- Carries one end of a walking robot's back joint and, on one side, the servo that drives it. One design for both sides, 10 a year.
- Datum: the back axis, with x aft. Depth is measured from the trunk's midplane.
- Bearing: 6 × 15 × 5 mm, its outer face 22 mm from the midplane.
- Servo: case 40 × 20 mm, output at x = 32, case centre at x = 42. Its lugs bear at 16 mm from the midplane, with holes at x = 18 and 66, 5 mm above and below the axis. Two of them, on a diagonal, take 4 mm shoulder screws with M3 threads. Stall torque is 2.9 N m.
- Gear force on the joint: about 370 N.
- Bars above and below leave a 36 mm gap. M3 screws come through them at x = 23 and 68, 19 mm from the midplane.
- A position sensor on the outer face takes M2 screws at x = 9, 11 mm above and below the axis.

Bearing and servo must keep their 32 mm spacing, or the gears lose their mesh. Both therefore sit in one milled plate of 6061.

The plate is 6 mm thick, from the servo's lugs to the outer face of the bearing. The bearing presses 5 mm deep into a 14.99 mm seat, and the remaining 1 mm forms a lip behind it. The nose has a 12 mm radius, which leaves 4.5 mm of metal round the seat.

The servo fits a 40.5 × 20.5 mm window. Two of its four M3 holes open into 4 mm seats, 2.5 mm deep, so the shoulder screws fix its position.

The rear part is 36 mm high and fills the gap between the bars. Four M3 threads in its edges let the bars clamp it from above and below. The front pair has 7.75 mm of thread before it reaches the window.

CAD program (build123d, mm):

```python
"""Hinge cheek. z = 0 is the inner face, 16 mm from the trunk's midplane, and z points outward."""

from build123d import *

PITCH = {2: 0.4, 3: 0.5, 4: 0.7}
LEAD_IN = 0.3
FIT_D = 4
FIT_DEPTH = 2.5
SERVO_L = 40
SERVO_NOSE = 10
LUG_X, LUG_Y = (-14, 34), 5  # standard servo lugs, 48 x 10
LUG_HOLES = [(x, y) for x in LUG_X for y in (-LUG_Y, LUG_Y)]
FITTED_LUGS = LUG_HOLES[::3]
SERVO_MID = SERVO_L / 2 - SERVO_NOSE
WINDOW_L, WINDOW_W, WINDOW_R = 40.5, 20.5, 2.2
PLATE_T = 6
BEARING_W = 5
SEAT_D = 12.99
LIP_D = 10.5
BAR = 10
CHEEK_BARS = (-93, -48)
BACK_X = -116
MODULE = 0.8
PINION_TEETH = 20
WHEEL_TEETH = 60
CENTRES = MODULE * (PINION_TEETH + WHEEL_TEETH) / 2
BACK_SEAT_D = 14.99
BACK_LIP_D = 12.5
POT_EARS = [(9, y) for y in (-11, 11)]
CHEEK_NOSE = 12
CHEEK_L = 72
CHEEK_H = 36
CHEEK_THREAD = 7.75
DOWN = (Align.CENTER, Align.CENTER, Align.MAX)
CUT = Mode.SUBTRACT


def frame(origin, z, x=None):
    """A place with its z axis, and its x axis where that matters."""
    return Location(Plane(origin, x_dir=x, z_dir=z))


def tapped(d, depth):
    """A blind thread, with the tap drill three pitches deeper."""
    core, deep = d - PITCH[d], depth + 3 * PITCH[d]
    Cylinder(d / 2, depth, align=DOWN, mode=CUT)
    Cylinder(core / 2, deep, align=DOWN, mode=CUT)
    with Locations((0, 0, -deep)):
        Cone(0, core / 2, 0.3 * core, align=DOWN, mode=CUT)


def bored(d, depth, lead_in=0):
    Cylinder(d / 2, depth, align=DOWN, mode=CUT)
    if lead_in:
        Cone(d / 2, d / 2 + lead_in, lead_in, align=DOWN, mode=CUT)


def fit_seat():
    """Takes a shoulder screw's shoulder, at the mouth of its thread."""
    bored(FIT_D, FIT_DEPTH)


def idler_eye(x, seat=SEAT_D, lip=LIP_D):
    """Bearing seat with a lip, open at z = PLATE_T."""
    with Locations((x, 0, PLATE_T)):
        bored(seat, BEARING_W, LEAD_IN)
        bored(lip, PLATE_T)


def cheek_screw_places():
    return [((x - BACK_X, side * CHEEK_H / 2, PLATE_T / 2), (0, side, 0)) for x in CHEEK_BARS for side in (-1, 1)]


shoulder = CHEEK_BARS[0] - BAR / 2 - BACK_X
with BuildPart() as cheek:
    with BuildSketch():
        Circle(CHEEK_NOSE)
        Polygon((0, -CHEEK_NOSE), (shoulder, -CHEEK_H / 2), (CHEEK_L, -CHEEK_H / 2), (CHEEK_L, CHEEK_H / 2), (shoulder, CHEEK_H / 2), (0, CHEEK_NOSE), align=None)
        with Locations((CENTRES, 0)):
            with Locations((SERVO_MID, 0)):
                RectangleRounded(WINDOW_L, WINDOW_W, WINDOW_R, mode=CUT)
            with Locations(*LUG_HOLES):
                Circle(3 / 2, mode=CUT)
        with Locations(*POT_EARS):
            Circle(2 / 2, mode=CUT)
    extrude(amount=PLATE_T)
    idler_eye(0, BACK_SEAT_D, BACK_LIP_D)
    with Locations(*[frame((CENTRES + x, y, 0), (0, 0, -1)) for x, y in FITTED_LUGS]):
        fit_seat()
    with Locations(*[frame(at, way) for at, way in cheek_screw_places()]):
        tapped(3, CHEEK_THREAD)

result = cheek.part
```
